This piece dresses the front of a toy miner robot from neck to pelvis, and should look like armour. Take as datum the point on the centre line at the height of the spring's axis; all depths run forward from it.

It goes on by hand from the front:

- Two pegs of 3 mm, with crush ribs, stand 7.5 mm to either side at datum height. They run from a shoulder at 6 mm to 10 mm.
- A post of 5.4 mm stands 30 mm below the datum, from a shoulder at 17.8 mm to 23.6 mm. An 8.8 mm cap snaps on its end.

Keep clear of the governor, which swings behind the lower half. It reaches 13.5 mm forward over a width of 40 mm, or 13.8 mm when it slides forward by its end float, and 17.4 mm at its pivot, 24 mm below the datum. At the top of its swing it comes up to 16.7 mm below the datum. The helmet's chin comes down to 31 mm above the datum, in front of 16 mm. Behind 6.5 mm, the head's underside lies 35.1 mm above the datum. The body's side plates begin 25.5 mm to either side; they come 4 mm forward and 26.4 mm up, with that corner rounded to 5 mm.

A child may lift the whole figure, 2 N, by this piece. We need 100,000 a year.

Three fixings at two depths suggest a plate that steps forward toward the pelvis. I mould it in ABS, with the draw from front to back, so relief, windows and sockets all form between two plates.

The chest is a 2 mm skin, measured along the draw; square to the sloping wings it is 1.7 mm. It is flat to 13 mm from the centre line, and its ribbed wings sweep back from there. Behind it two tubes take the pegs in 3 mm sockets, 4.5 mm deep; thinner cores beyond keep the walls even.

Below, a fork on two cross barrels passes in front of the governor. Its lower barrel reaches back to 14.1 mm, which leaves 0.6 mm to the swinging part, and 0.3 mm when that slides forward. The upper barrel reaches back to 13.8 mm, but only above the governor; level with the governor's top its round back lies at 15.3 mm, which leaves 1.5 mm. The post runs through a 5.65 mm bore. The boss round it ends at 23.5 mm, so the cap holds the plate with 0.1 mm of play. The post has 0.25 mm of play in its bore, so the pressed pegs carry the 2 N when the figure is lifted. With 1 N on each, 2 mm from its root, a 3 mm peg bends at 0.8 MPa, which is very little for a plastic. The capped post keeps the pelvis from pulling away.

CAD program (CadQuery, mm):

```python
"""Breastplate."""

import math
import cadquery as cq

DRAFT = 1
LONG_DRAFT = 0.6  # on bores, studs and long thin walls
PLAY = 0.25
LAND = 2.9  # the straight length by which a peg and its socket grip
PEG_D, PEG_L = 3, 4
SOCKET_L = PEG_L + 0.5
POST_D = 5.8
ARBOR_Z = 92
CRANK = (-2, 62)
CHEST_PEG_X, CHEST_SEAT = 7.5, 6
CHEST_FORM = [(60, -5), (38, 3.8), (14.5, 14.6), (6, 16), (-11, 19.8), (-80, 19.8)]
CHEST_FLAT, CHEST_SWEEP, CHEST_T = 13, 0.36, 2
FORK_BACK = CHEST_FORM[-1][1] - CHEST_T
PLUG_POST_D, PLUG_FRONT = 5.4, 23.6


def polar(radius, angle, centre=(0, 0)):
    return (centre[0] + radius * math.cos(math.radians(angle)), centre[1] + radius * math.sin(math.radians(angle)))


def turned(point, angle, centre=(0, 0)):
    """A point given in a frame that lies at centre and is turned by angle."""
    return polar(point[1], angle + 90, polar(point[0], angle, centre))


# An outline is a list of corners: (x, y), or (x, y, radius) where the corner is rounded.


def both_sides(*half):
    """An outline that is symmetric about Y, from the corners of its right half."""
    return [*half, *[(-c[0], *c[1:]) for c in reversed(half)]]


def sided(side, *corners):
    return [(side * c[0], *c[1:]) for c in corners]


def disc(d, at=(0, 0)):
    """A circle: a single corner with its radius."""
    return [(*at, d / 2)]


def panel(width, height, at=(0, 0), radius=0, turn=0):
    corners = [turned((a * width / 2, b * height / 2), turn, at) for a, b in ((1, 1), (-1, 1), (-1, -1), (1, -1))]
    return [(*c, radius) if radius else c for c in corners]


def strip(a, b, width):
    return panel(math.dist(a, b), width, ((a[0] + b[0]) / 2, (a[1] + b[1]) / 2), turn=math.degrees(math.atan2(b[1] - a[1], b[0] - a[0])))


def inset(corners, distance):
    """The corners of a counterclockwise polygon whose sides have all moved inward."""
    moved = []
    for a, b, c in zip(corners[-1:] + corners[:-1], corners, corners[1:] + corners[:1]):
        before, after = math.dist(a, b), math.dist(b, c)
        n1 = ((a[1] - b[1]) / before, (b[0] - a[0]) / before)
        n2 = ((b[1] - c[1]) / after, (c[0] - b[0]) / after)
        k = distance / (1 + n1[0] * n2[0] + n1[1] * n2[1])
        moved.append((b[0] + k * (n1[0] + n2[0]), b[1] + k * (n1[1] + n2[1])))
    return moved


def flat_face(points):
    return cq.Face.makeFromWires(cq.Wire.makePolygon([cq.Vector(*p) for p in points], close=True))


def drafted(corners, start, end, taper=DRAFT, edge=0, bevel=0):
    """The outline extruded from Z = start to end, narrowing as it goes; its far edge may be rounded or bevelled."""
    way = 1 if end > start else -1
    height = abs(end - start)
    narrowing = height * math.tan(math.radians(taper))
    area = sum(a[0] * b[1] - a[1] * b[0] for a, b in zip(corners, corners[1:] + corners[:1]))
    if area < 0:
        corners = corners[::-1]

    if len(corners) == 1:
        x, y, r = corners[0]
        base, up = cq.Vector(x, y, start), cq.Vector(0, 0, way)
        if taper:
            solid = cq.Solid.makeCone(r, r - narrowing, height, base, up)
        else:
            solid = cq.Solid.makeCylinder(r, height, base, up)
    elif any(len(c) > 2 for c in corners):
        face = flat_face([(c[0], c[1], start) for c in corners])
        for x, y, *radius in corners:
            if radius:
                corner = cq.Vector(x, y, start)
                nearest = min(face.Vertices(), key=lambda v: (v.Center() - corner).Length)
                face = face.fillet2D(radius[0], [nearest])
        solid = cq.Solid.extrudeLinear(face, cq.Vector(0, 0, end - start), taper)
    else:
        near = [(x, y, start) for x, y in corners]
        far = [(x, y, end) for x, y in inset(corners, narrowing)]
        faces = [flat_face(near), flat_face(far)]
        for i in range(len(near)):
            faces.append(flat_face([near[i - 1], near[i], far[i], far[i - 1]]))
        solid = cq.Solid.makeSolid(cq.Shell.makeShell(faces))

    body = cq.Workplane(obj=solid)
    far_side = ">Z" if way > 0 else "<Z"
    if edge:
        body = body.faces(far_side).edges().fillet(edge)
    if bevel:
        body = body.faces(far_side).edges().chamfer(bevel)
    return body


def socket(corners, mouth, floor):
    """Straight over the land, and drafted beyond it."""
    land = mouth + math.copysign(LAND, floor - mouth)
    return drafted(corners, mouth, land, taper=0).union(drafted(corners, land, floor))


def barrel(y, z, *profile):
    """A round body that lies across the piece; profile: (x, diameter)."""
    points = [(profile[0][0], 0), *[(s, -d / 2) for s, d in profile], (profile[-1][0], 0)]
    return cq.Workplane("XZ", origin=(0, y, z)).polyline(points).close().revolve(360, (0, 0), (1, 0))


def across(*corners, reach=100):
    """A side view, extruded right across the piece."""
    return cq.Workplane("YZ").polyline(corners).close().extrude(reach, both=True)


def chest_form(lift):
    """All that lies behind the breastplate's front, moved forward by lift."""
    sections = []
    for y, z in CHEST_FORM:
        section = both_sides((60, -60), (60, z + lift - CHEST_SWEEP * (60 - CHEST_FLAT)), (CHEST_FLAT, z + lift))
        sections.append(cq.Wire.makePolygon([cq.Vector(u, y, v) for u, v in section], close=True))
    return cq.Workplane(obj=cq.Solid.makeLoft(sections, True))


def chest_layer(back, front):
    return chest_form(front).cut(chest_form(back))


def relief(corners, back, front):
    """An outline on the breastplate, between two levels measured from its front."""
    return drafted(corners, 0, 30, taper=LONG_DRAFT).intersect(chest_layer(back, front))


def recess(corners, back, front):
    """The tool for a hollow in the breastplate, between two levels measured from its front."""
    return drafted(corners, 22, -2, taper=LONG_DRAFT).intersect(chest_layer(back, front))


def make_breastplate():
    back, plug, hip = FORK_BACK, CRANK[1] - ARBOR_Z, -13.6
    body = relief(both_sides((8.4, -12), (12.2, 6.2), (22, 10.5), (23.8, 14), (26.6, 27.6), (27.8, 28.4), (27.6, 29.6), (11, 29.6), (7.4, 19), (5.8, 14), (5.6, 8.5), (4.4, 8.5), (4.2, 12.8), (1.3, 12.8), (1.3, 16)), -CHEST_T, 0)
    for side in (1, -1):
        # Ribbed wings with their windows, bevels, knobs and neck tabs
        for k in range(4):
            x, y = 11.8 + 1.1 * k, 16.4 + 3.45 * k
            body = body.cut(recess(sided(side, (x + 2 * (k == 0), y - 1), (x + 4.2, y - 1), (x + 4.8 - 0.8 * (k == 3), y + 1), (x + 0.3, y + 1)), -3, 1))
        for k in range(3):
            y = 18.1 + 3.45 * k
            body = body.union(relief(panel(18 - 0.4 * k, 1.4, (side * (15.9 + 0.95 * k), y), 0.5), -CHEST_T, 1.3))
        body = body.cut(recess(sided(side, (12.6, 5.6), (21.9, 9.6), (24.6, 13.9), (19.3, 13.9), (17, 11)), -0.6, 2))
        body = body.union(relief(sided(side, (12, 6), (9.6, 5), (8.3, 1.5), (9, -1.5), (7.2, -11.5), (8.2, -11.5)), -1, 0.8))
        body = body.union(relief(strip((side * 15.5, 28), (side * 12.6, 34), 4), -CHEST_T, -0.2))
        body = body.union(relief(strip((side * 8, 27), (side * 12.5, 28), 2.4), -CHEST_T, -0.3))
        body = body.union(relief(sided(side, (16, 28.6), (21.5, 28.6), (20.5, 30.6), (16, 32)), -CHEST_T, -0.4))
        knob = (side * 14.5, 30.4)
        body = body.union(drafted(disc(5.6, knob), 2, 9.6, edge=0.5).cut(chest_form(-CHEST_T)))
        body = body.cut(cq.Workplane("XY", origin=(*knob, 9.6)).slot2D(3.8, 1.6, 90).extrude(-1.2, taper=DRAFT))
        eye = (side * 4.6, -7.2)
        body = body.union(relief(disc(4.6, eye), -1, 0.5))
        body = body.cut(recess(disc(3.2, eye), 0, 1).cut(drafted(disc(1.2, eye), 22, -2, taper=-LONG_DRAFT)))
        # Tubes that sit on the two pegs
        tube = (side * CHEST_PEG_X, 0)
        body = body.union(drafted(disc(POST_D + 0.4, tube), 18, CHEST_SEAT, taper=LONG_DRAFT).intersect(chest_form(-1)))
        body = body.cut(socket(disc(PEG_D, tube), CHEST_SEAT, CHEST_SEAT + SOCKET_L))
        body = body.cut(drafted(disc(PEG_D - 0.2, tube), CHEST_SEAT + SOCKET_L, 15, taper=LONG_DRAFT))

    # Sternum
    sternum = both_sides((5, 14.4, 1.5), (9.6, 28, 2), (8.6, 33, 1))
    body = body.union(drafted(sternum, 3, 17.1, taper=4).intersect(across((10, 0), (10, 18.2), (36, 12.4), (36, 0))).cut(chest_form(-CHEST_T)))
    step = both_sides((6, 17), (10.5, 28, 2), (9.7, 32, 1))
    body = body.union(drafted(step, 3, 15, taper=4).intersect(across((10, 0), (10, 15), (36, 9.2), (36, 0))).cut(chest_form(-CHEST_T)))
    body = body.cut(drafted(both_sides((2.8, 16.8), (7.4, 28), (6.6, 30.8)), 3, 19, taper=3).intersect(across((10, 0), (10, 16.3), (36, 10.5), (36, 0))))
    face = across((10, 17.2), (10, 18.9), (36, 13.1), (36, 11.4))
    body = body.union(drafted(both_sides((2.4, 17), (5, 28)), 10, 20).intersect(face))
    body = body.cut(drafted(both_sides((0.6, 18.6), (1.1, 22.8)), 20, 10).intersect(face.translate((0, 0, 1))))
    body = body.union(drafted(disc(8.5, (0, 28.6)), 9.5, 15.6, edge=0.5))
    body = body.cut(drafted(disc(5.8, (0, 28.6)), 15.6, 14.8))
    body = body.union(drafted(disc(4.2, (0, 28.6)), 14.8, 16, edge=1))
    body = body.cut(drafted(both_sides((3, 17), (7.4, 28), (6.8, 31.2)), 3, 16).intersect(across((10, 0), (10, 14.4), (36, 8.6), (36, 0))))
    body = body.cut(drafted(disc(4.4, (0, 28.4)), 9, 13))

    # Centre bar, round opening and slot
    body = body.union(relief(both_sides((3.9, 3), (3.8, 12.5)), -1, 1.6))
    body = body.cut(recess(panel(1.8, 6, (0, 8.2)), 0.8, 3))
    body = body.union(drafted(disc(10.6), 12, 20, edge=0.6).intersect(chest_layer(-1, 9)))
    body = body.cut(drafted(disc(7.4), 20, 12))
    body = body.cut(recess(panel(2.6, 4.4, (0, -7.7)), -3, 1))

    # Forked pelvis plate on two barrels
    barrels = ((hip, 8, 12.8), (plug, 7.4, 11.2))
    for y, d, reach in barrels:
        body = body.union(barrel(y, back, (-reach, d - 1.6), (0.7 - reach, d), (reach - 0.7, d), (reach, d - 1.6)))
    for side in (1, -1):
        body = body.union(drafted(sided(side, (3.4, -9.6), (8.4, -9.6), (8.6, hip), (3.4, hip)), back, back + 4.1, bevel=1.2))
        prong = sided(side, (3.2, hip + 0.6), (10, hip + 0.6), (7.6, plug + 2.6), (3.2, plug + 2.6))
        body = body.union(drafted(prong, back, back + 4.4, bevel=0.7))
        body = body.union(drafted(sided(side, (4.6, -15), (8.2, -15), (7.9, -17.2), (6.2, -17.2), (6, -22.5), (4.6, -22.5)), back + 4.4, back + 4.9))
        body = body.cut(drafted(sided(side, (4.8, -17.8), (7.6, -17.8), (6.3, -25.6), (4.8, -25.6)), back, back + 2.4))
        body = body.union(drafted(sided(side, (2.6, plug - 2), (10.6, plug - 2), (12, plug - 4.4), (5.8, -46), (2.6, -46)), back, back + 3.6, bevel=0.9))
        body = body.cut(drafted(strip((side * 7.7, -37.5), (side * 5.6, -41.6), 1.2), back + 3.6, back + 3))
    for y, d, reach in barrels:
        body = body.cut(drafted(panel(2 * reach - 3.6, d - 3.8, (0, y), 1), back - d / 2, back + d / 2 - 2.2, edge=0.9))
    body = body.union(drafted(disc(11.4, (0, plug)), back, PLUG_FRONT - 0.1, edge=0.7))
    body = body.cut(drafted(panel(8, 9, (0, plug)), back - 4, back))
    # A running hole that opens from its size at one end
    return body.cut(drafted(disc(PLUG_POST_D + PLAY, (0, plug)), back, PLUG_FRONT, taper=-LONG_DRAFT))


result = make_breastplate()
```
